A forearm splint must turn about the forearm's own axis, so that the hand can lie palm down or thumb up, and then be locked by hand. Needed: the pivot piece on the splint's side, 400 a year.

Datum: the near face of a fixed eye, on its axis.
- The eye is 20 mm outside, 14 mm in the bore and 9.5 mm long. A friction ring 1 mm thick lies on its near face.
- From the far side comes a knob with an M6 × 16 stud and a 1.6 mm washer, which bears on the eye. Tightening it must squeeze the friction ring.
- The splint hangs on a 10 mm steel rod, square to the axis and 9 mm before the datum. The rod ends 6 mm from the axis and is joined for good.
- Moment from forearm and splint: 12 N m.
- The finished splint is plated and wiped with disinfectant.

The piece needs a face to press the friction ring, a spigot to carry the load in the eye and a thread for the knob. All three are coaxial, so it is turned. S355 welds to the steel rod and takes the plating with it.

The body is 20 mm across, like the eye, and 16 mm long. That puts its middle on the rod's axis. A 10.1 mm hole, 4 mm deep in its side, locates the rod's end 6 mm from the pivot axis before welding.

The spigot is 13.85 mm across, 0.15 mm under the bore. It is 9.5 mm long, but the friction ring takes up 1 mm, so it ends 1 mm short of the eye's far face. The washer therefore bears on the eye, and the knob squeezes the ring.

Round the 6 mm thread the spigot's section modulus is about 250 mm³, so 12 N m gives 48 MPa. The thread is 15 mm deep; the stud enters 13.4 mm.

The model, in build123d:

```python
"""Hanger hub. Its end away from the eye is z = 0 and the spigot points up; the datum, the eye's near face, is at z = 17. The rod comes from +x."""

from collections import namedtuple
from build123d import *

Bore = namedtuple("Bore", "at along d depth kind sink blind", defaults=("drill", 0, False))  # kind: drill, tap or ream; sink: countersink diameter
PITCH = {3: 0.5, 4: 0.7, 5: 0.8, 6: 1, 8: 1.25}  # ISO coarse threads
NX = (-1, 0, 0)
PZ = (0, 0, 1)
NZ = (0, 0, -1)
UP = (Align.CENTER, Align.CENTER, Align.MIN)
LEAD_IN = 0.5
FOREARM_BAR = 9.5
EYE_D = 20
EYE_BORE = 14
HANGER_HUB_L = 16
HANGER_D = 10
HANGER_SEAT = 4
KNOB_STUD = 16


def at(origin, z=PZ, x=None):
    return Location(Plane(origin, x_dir=x, z_dir=z))


def bore(holes):
    """Drills the holes into the piece that is being built. Blind tapped holes are drilled three pitches deeper."""
    for h in holes:
        with Locations(at(h.at, h.along)):
            Cylinder(h.d / 2, h.depth, align=UP, mode=Mode.SUBTRACT)
            if h.sink:
                Cone(h.sink / 2, 0, h.sink / 2, align=UP, mode=Mode.SUBTRACT)
            if h.blind:
                r, depth = ((h.d - PITCH[h.d]) / 2, h.depth + 3 * PITCH[h.d]) if h.kind == "tap" else (h.d / 2, h.depth)
                Cylinder(r, depth, align=UP, mode=Mode.SUBTRACT)
                with Locations((0, 0, depth)):
                    Cone(r, 0, 0.6 * r, align=UP, mode=Mode.SUBTRACT)


def outline(points, r=0, plane=Plane.XY):
    with BuildSketch() as shape:
        Polygon(*points, align=None)
        if r:
            fillet(shape.vertices(), r)
    face = shape.sketch.face()
    return plane * (face if face.normal_at().Z > 0 else -face)


def stepped(start, *steps, edge=LEAD_IN):
    """Radius and height along a stepped round from (diameter, up to) pairs, its outer corners chamfered."""
    points, sizes = [], [0, *(d for d, _ in steps), 0]
    for k, (d, end) in enumerate(steps):
        low, high = (min(edge, (d - other) / 4) for other in (sizes[k], sizes[k + 2]))
        points += [(d / 2 - low, start), (d / 2, start + low)] if low > 0 else [(d / 2, start)]
        points += [(d / 2, end - high), (d / 2 - high, end)] if high > 0 else [(d / 2, end)]
        start = end
    return points


def turned(profile, inside=0):
    """Half section of a turned piece, with a bore whose mouths have a lead-in."""
    (low, high), r = (profile[0][1], profile[-1][1]), inside / 2
    back = [(r + 0.3, high), (r, high - 0.3), (r, low + 0.3), (r + 0.3, low)] if inside else [(0, high), (0, low)]
    return outline([*profile, *back], plane=Plane.XZ)


HANGER_HUB = stepped(0, (EYE_D, HANGER_HUB_L), (EYE_BORE - 0.15, HANGER_HUB_L + FOREARM_BAR))
HANGER_HUB_HOLES = [Bore((0, 0, HANGER_HUB[-1][1]), NZ, 6, KNOB_STUD - 1, "tap", blind=True), Bore((EYE_D / 2, 0, HANGER_HUB_L / 2), NX, HANGER_D + 0.1, HANGER_SEAT, blind=True)]
profile = HANGER_HUB
inside = 0
holes = HANGER_HUB_HOLES

with BuildPart() as piece:
    revolve(turned(profile, inside), Axis.Z)
    bore(holes)

result = piece.part
```
